We need the middle section of a small servo's case: 40 × 20 mm in plan, 16 mm high, between two covers. It must draw about 3 W from a motor 17 mm across.

Datum is the output axis; the case runs from x = -30 to +10.

- Motor axis: x = -20.
- Four 2 mm screws pass through at x = -27.5 and 7.5, y = ±7.5.
- From above, a gear carrier enters 4.5 mm and rests there. Its ribs need a 37.3 × 17.3 mm room. Its gate scar stands up to 0.15 mm proud at the motor end. Below the rest hang its bearing seat, 13.7 mm across on the datum axis and 2 mm deep, and two posts, 3.3 mm across at x = 0, y = ±6.7 and 5.6 mm deep.
- A 2 mm pin at x = -11 ends on that rest.
- From below, a cover's lip, 0.8 mm thick and 2 mm high, needs the same room.
- A gasket 0.8 mm wide surrounds each insert, squeezed to 1.1 mm. The upper seam supplies 0.1 mm of that.
- A potentiometer on the datum axis, 16.5 mm across its ears, hangs inside.

Rinsed outdoors. 50,000 a year.

The motor's bore, the screw bosses and the potentiometer's room all run straight through, so the part is a slice of an extrusion. Aluminium 6063-T6 extrudes well and conducts the heat. At 50,000 a year the die pays.

The bore is 17.2 mm, which leaves 0.1 mm round the motor for heat-sink compound. The cradle's inner wall is 1.25 mm thick, and it also stops the pin at x = -11.

The motor's gap and the inserts' fits need more accuracy than the extrusion gives, so the bore and both ends are machined. From above, a pocket 4.5 mm deep takes the carrier, with 2.5 mm corners for the cutter and 0.15 mm of extra room at the gate scar. From below, a track 2.2 mm deep clears the 2 mm lip.

Between them the room stays as extruded, 16.9 mm wide. The carrier's posts reach 16.7 mm across, which leaves 0.1 mm a side, and an extruded width like this can come out 0.2 mm under size. Some shells would then pinch the posts. A 5 mm cutter must therefore also plunge beside each post, out to y = ±8.65 and 5.8 mm below the rest. That gives the posts 0.3 mm and leaves a 1.35 mm wall; it isn't drawn yet.

A rebate 1 mm wide at each face holds the gasket: 1.0 mm deep above, where the seam adds the rest, and 1.1 mm below. That leaves a rim of only 0.35 mm outside the gasket, so the shell needs care in handling. The screw holes are 2.4 mm. Anodising protects the surface.

CAD program (CadQuery, mm):

```python
"""Middle shell. Z is the output axis, and Z = 0 lies 7 mm under the upper face. The deck is the gear carrier."""

import math
import cadquery as cq

CASE_L, CASE_W, CASE_R = 40, 20, 1.2
CASE_X = -10  # middle of the case
SHELL_TOP, SHELL_BOTTOM, SHELL_EDGE = 7, -9, 0.1
COVER_RIM = SHELL_TOP + 0.1  # the output cover lands on the deck and clamps it; a fine seam stays open to the shell
WALL = 1.35
ROOM_L, ROOM_W, ROOM_R = CASE_L - 2 * WALL, CASE_W - 2 * WALL, 1.15
END_X = CASE_X + CASE_L / 2  # the cable end
CORNERS = [(CASE_X + x, y) for x in (-17.5, 17.5) for y in (-7.5, 7.5)]
SHELL_HOLE = 2.4
SHELL_WALL, POCKET_R = 1.55, 2.5  # as extruded; both ends are milled out to the size of the covers' room
TRACK_W = 1.587
TRACK_DEPTH = 2.2
GATE_W, GATE_ROOM = 2, 0.15  # the deck's gate, and the room for its scar in the shell
REBATE_W, GROOVE_DEPTH = 1, 1.1  # a gasket's groove: the shell's rebate outside, the deck's frame or the lip inside
MOTOR_X = -20
DECK_SEAT = 2.5
CRADLE_BORE, CRADLE_D, CRADLE_END = 17.2, 19.7, -12.4  # heat-sink compound fills the gap round the motor; it isn't drawn
SHELL_BOSS_X = 4.2
SHELL_BOSS_Y = 5.6


def level(z):
    return cq.Workplane("XY", origin=(0, 0, z))


def block(x, length, width, z0, z1, radius):
    """A block of that size from z0 to z1, with rounded corners."""
    return level(z0).center(x, 0).rect(length, width).extrude(z1 - z0).edges("|Z").fillet(radius)


def shell_room():
    """The room beside the motor's cradle, with a screw boss in two corners."""
    end, side = END_X - SHELL_WALL, CASE_W / 2 - SHELL_WALL
    cradle_y = math.sqrt((CRADLE_D / 2) ** 2 - (CRADLE_END - MOTOR_X) ** 2)
    return (
        level(SHELL_BOTTOM)
        .moveTo(CRADLE_END, -cradle_y)
        .threePointArc((MOTOR_X + CRADLE_D / 2, 0), (CRADLE_END, cradle_y))
        .lineTo(CRADLE_END, side)
        .lineTo(SHELL_BOSS_X, side)
        .lineTo(SHELL_BOSS_X, SHELL_BOSS_Y)
        .lineTo(end, SHELL_BOSS_Y)
        .lineTo(end, -SHELL_BOSS_Y)
        .lineTo(SHELL_BOSS_X, -SHELL_BOSS_Y)
        .lineTo(SHELL_BOSS_X, -side)
        .lineTo(CRADLE_END, -side)
        .close()
        .extrude(SHELL_TOP - SHELL_BOTTOM)
        .edges("|Z")
        .fillet(0.8)
    )


def milled_track(length, width, radius, face, floor):
    """What the small cutter takes from a face of the shell on its way round inside that outline."""
    core = (
        level(face)
        .center(CASE_X, 0)
        .rect(length - 2 * TRACK_W, width - 2 * TRACK_W)
        .extrude(floor - face)
    )
    return block(CASE_X, length, width, face, floor, radius).cut(core)


rebate = ROOM_L + 2 * REBATE_W, ROOM_W + 2 * REBATE_W, ROOM_R + 0.1

shell = (
    block(CASE_X, CASE_L, CASE_W, SHELL_BOTTOM, SHELL_TOP, CASE_R)
    .faces("<Z or >Z")
    .edges()
    .chamfer(SHELL_EDGE)
)
bore = level(SHELL_BOTTOM).center(MOTOR_X, 0).circle(CRADLE_BORE / 2).extrude(SHELL_TOP - SHELL_BOTTOM)
shell = shell.cut(bore).cut(shell_room())

# screw holes, the deck's pocket, the track for the rear cover's lip and the rebates for the gaskets
holes = level(SHELL_BOTTOM).pushPoints(CORNERS).circle(SHELL_HOLE / 2).extrude(SHELL_TOP - SHELL_BOTTOM)
shell = (
    shell.cut(holes)
    .cut(block(CASE_X, ROOM_L, ROOM_W, SHELL_TOP, DECK_SEAT, POCKET_R))
    .cut(block(CASE_X - GATE_ROOM, ROOM_L, GATE_W + 2 * POCKET_R, SHELL_TOP, DECK_SEAT, POCKET_R))
    .cut(milled_track(ROOM_L, ROOM_W, ROOM_R, SHELL_BOTTOM, SHELL_BOTTOM + TRACK_DEPTH))
    .cut(milled_track(*rebate, SHELL_TOP, COVER_RIM - GROOVE_DEPTH))
    .cut(milled_track(*rebate, SHELL_BOTTOM, SHELL_BOTTOM + GROOVE_DEPTH))
)

result = shell
```
